In a balance's levelling drive, a motor turns a screw beside it at the same speed, 17.6 mm away. One gear design should serve on both shafts.

Take the shoulder on the screw as z = 0, upward, in mm. The screw's seat is a 3 mm shaft with a flat, 2.5 across, from the shoulder to a clip at z 10.3. The motor hangs above its gear: its face is at z 10, and its shaft, with the same section, ends at z 0. Under that shaft a fixed post ends at z −4.9; it should stop the gear from working off.

The screw moves 2.5 up and down while it turns, and the teeth must stay in mesh. The motor's mounting plate is at z 8.5.

Torque is 150 N mm at stall; otherwise the drive runs slowly, for seconds at a time. It works dry, at 5 to 40 °C. Four go into each balance, so 12,000 a year.

Equal speeds at 17.6 mm centres mean two equal gears of 17.6 mm pitch diameter: 22 teeth of module 0.8. At 12,000 a year they are moulded in acetal, which runs dry against itself at this slow, short duty.

The teeth are 6 mm wide, so 3.5 mm still meet when the screw is 2.5 mm off centre. Stall gives 150 / 8.8 = 17 N at the teeth, and 17 / (3.5 × 0.8 × 0.33) = 18 MPa at the root. Each tooth is thinned by 0.14 mm for backlash, which adds about a quarter; acetal bears that.

A hub stands out 4.3 mm on one side. On the screw it fills the seat up to the clip. On the motor the gear is turned over, and the hub ends 0.6 mm above the post, so the gear can't leave the shaft.

The bore has a flat to carry the torque and is 0.08 mm tight, for a press fit. Recesses 2 mm deep on both faces leave a 2 mm web, close to the thickness of rim and hub, so the gear shrinks evenly.

CAD program (CadQuery, mm):

```python
"""Gear."""

from math import acos, cos, pi, radians, sin, sqrt, tan
import cadquery as cq

SHAFT_D = 3
SHAFT_FLAT = 2.5
MODULE, TEETH, GEAR_W, HUB_D, HUB_L, HUB_GRIP, BACKLASH = 0.8, 22, 6, 6, 4.3, 0.04, 0.14
GEAR_R = MODULE * TEETH / 2


def post(d, z0, z1, draft):
    """Round boss or hole, d across at z1 and widening toward z0."""
    length = abs(z1 - z0)
    return cq.Workplane(
        obj=cq.Solid.makeCone(
            d / 2 + length * tan(radians(draft)),
            d / 2,
            length,
            cq.Vector(0, 0, z0),
            cq.Vector(0, 0, z1 - z0),
        )
    )


def d_bore(z0, z1, grip=HUB_GRIP):
    r = SHAFT_D / 2 - grip
    flat = SHAFT_FLAT - grip - SHAFT_D / 2
    x = sqrt(r**2 - flat**2)
    return (
        cq.Workplane("XY", origin=(0, 0, z0))
        .moveTo(-x, flat)
        .threePointArc((0, -r), (x, flat))
        .close()
        .extrude(z1 - z0)
    )


def toothed_disc():
    base, root, tip = GEAR_R * cos(radians(20)), GEAR_R - 1.25 * MODULE, GEAR_R + MODULE
    involute = lambda r: tan(acos(base / r)) - acos(base / r)
    half = lambda r: (pi * MODULE / 2 - BACKLASH) / (2 * GEAR_R) + involute(GEAR_R) - involute(r)
    flank = [(r * cos(half(r)), r * sin(half(r))) for r in (base, GEAR_R, tip)]
    mirrored = [(x, -y) for x, y in flank]
    tooth = (
        cq.Workplane("XY")
        .moveTo(root - 0.3, mirrored[0][1])
        .lineTo(*mirrored[0])
        .threePointArc(mirrored[1], mirrored[2])
        .lineTo(*flank[2])
        .threePointArc(flank[1], flank[0])
        .lineTo(root - 0.3, flank[0][1])
        .close()
        .extrude(GEAR_W)
    )
    wheel = cq.Workplane("XY").circle(root).extrude(GEAR_W)
    for i in range(TEETH):
        wheel = wheel.union(tooth.rotate((0, 0, 0), (0, 0, 1), i * 360 / TEETH))
    return wheel


result = (
    toothed_disc()
    .cut(post(2 * GEAR_R - 6, 0, 2, 3))
    .cut(post(2 * GEAR_R - 6, GEAR_W, GEAR_W - 2, 3))
    .union(post(HUB_D, 2, 0, 1))
    .union(post(HUB_D, GEAR_W - 2, GEAR_W + HUB_L, 1))
    .cut(d_bore(0, GEAR_W + HUB_L))
)
```
